- Second step in a toy car's gearbox: from 1,600 rpm to 500 rpm, then on to the last gear.
- Turns on a fixed 2 mm steel pin. All heights are along the pin, from the gearbox's far wall.
- Driven by a 10-tooth acetal pinion, 10.5 mm away, at heights 6.05 to 9.15 mm.
- Drives a 42-tooth acetal gear, 13 mm away, at heights 2.55 to 5.55 mm.
- Both mates are module 0.5. The pinion is shifted out by 0.3 module, the gear in by as much.
- Fixed bosses at 2.2 and 8.5 mm limit it endways.
- The last gear's axle has a shoulder of 7.8 mm diameter, 13 mm away.
- The driving pinion's disc turns above 9.15 mm.
- Worst torque: 24 mN m with the motor stalled.
- Grease inside a closed case; 50,000 a year.

The speeds ask for a 3.2 : 1 step, so 32 teeth face the 10-tooth driver, and the centre distance agrees: 0.5 × 42 / 2 = 10.5 mm. In the same way, 10 teeth fit the 42-tooth gear at 13 mm. Both sets are moulded as one piece, which can't slip.

Both mates are acetal, so this gear is nylon: unlike plastics wear each other less.

The pinion is weakest. At 24 mN m its teeth take about 9.5 N, or 9.5 / (3 × 0.5 × 0.3) = 21 MPa. Shifting them out by 0.3 module thickens their roots and leaves 1 mm of wall round the 2.12 mm bore.

The gear is 6 mm long, with 0.15 mm of float at each boss. Its pinion is 3.9 mm long and covers its mate's teeth with room to spare. The wheel is 2.1 mm wide, stays inside its driver's teeth and clears the disc above by 0.8 mm. At 16.7 mm across it passes the axle's shoulder by 0.75 mm.

CAD program (CadQuery, mm):

```python
"""Middle gear. z runs along the pin from the pinion's free end, which lies 2.35 mm from the gearbox's far wall."""

import math
import cadquery as cq

MODULE, SHIFT, BACKLASH = 0.5, 0.3, 0.05
PINION_TEETH = 10
MIDDLE_TEETH = 32
MIDDLE_Z = (-11.3, -7.4, -5.3)  # where the pinion starts, the wheel starts and the wheel ends, from the gearbox's mid-plane, 13.65 from its far wall
GEAR_BORE = 2.12


def polar(radius, angle):
    return radius * math.cos(angle), radius * math.sin(angle)


def tooth_half(radius, teeth, module, shift=0, backlash=BACKLASH):
    """Half the angle that a 20 degree involute tooth fills at this radius."""
    pressure = math.radians(20)
    pitch = module * teeth / 2
    rolled = math.acos(min(1, pitch * math.cos(pressure) / radius))
    thick = module * (math.pi / 2 + 2 * shift * math.tan(pressure)) - backlash
    return thick / (2 * pitch) + math.tan(pressure) - pressure - math.tan(rolled) + rolled


def toothed(plane, teeth, flank):
    """A ring of teeth, the first along x. flank: (radius, half angle) at root, base, middle and tip."""
    sketch = plane
    for k in range(teeth):
        middle = math.tau * k / teeth
        rise, fall = ([polar(radius, middle + side * half) for radius, half in flank] for side in (-1, 1))
        sketch = sketch.lineTo(*rise[0]) if k else sketch.moveTo(*rise[0])
        sketch = (
            sketch.lineTo(*rise[1])
            .threePointArc(rise[2], rise[3])
            .lineTo(*fall[3])
            .threePointArc(fall[2], fall[1])
            .lineTo(*fall[0])
        )
    return sketch.close()


def spur(plane, teeth):
    """Pinions are shifted out, and the wheels that they drive as far in."""
    shift = SHIFT if teeth == PINION_TEETH else -SHIFT
    pitch = MODULE * teeth / 2
    root, base, tip = pitch + MODULE * (shift - 1.25), pitch * math.cos(math.radians(20)), pitch + MODULE * (shift + (0.9 if shift > 0 else 1))
    radii = [root, base, (base + tip) / 2, tip]
    return toothed(plane, teeth, [(radius, tooth_half(radius, teeth, MODULE, shift)) for radius in radii])


wheel, top = (z - MIDDLE_Z[0] for z in MIDDLE_Z[1:])
gear = (
    spur(cq.Workplane("XY"), PINION_TEETH)
    .extrude(wheel)
    .union(spur(cq.Workplane("XY", origin=(0, 0, wheel)), MIDDLE_TEETH).extrude(top - wheel))
    .cut(cq.Workplane("XY").circle(GEAR_BORE / 2).extrude(top))
)

result = gear
```
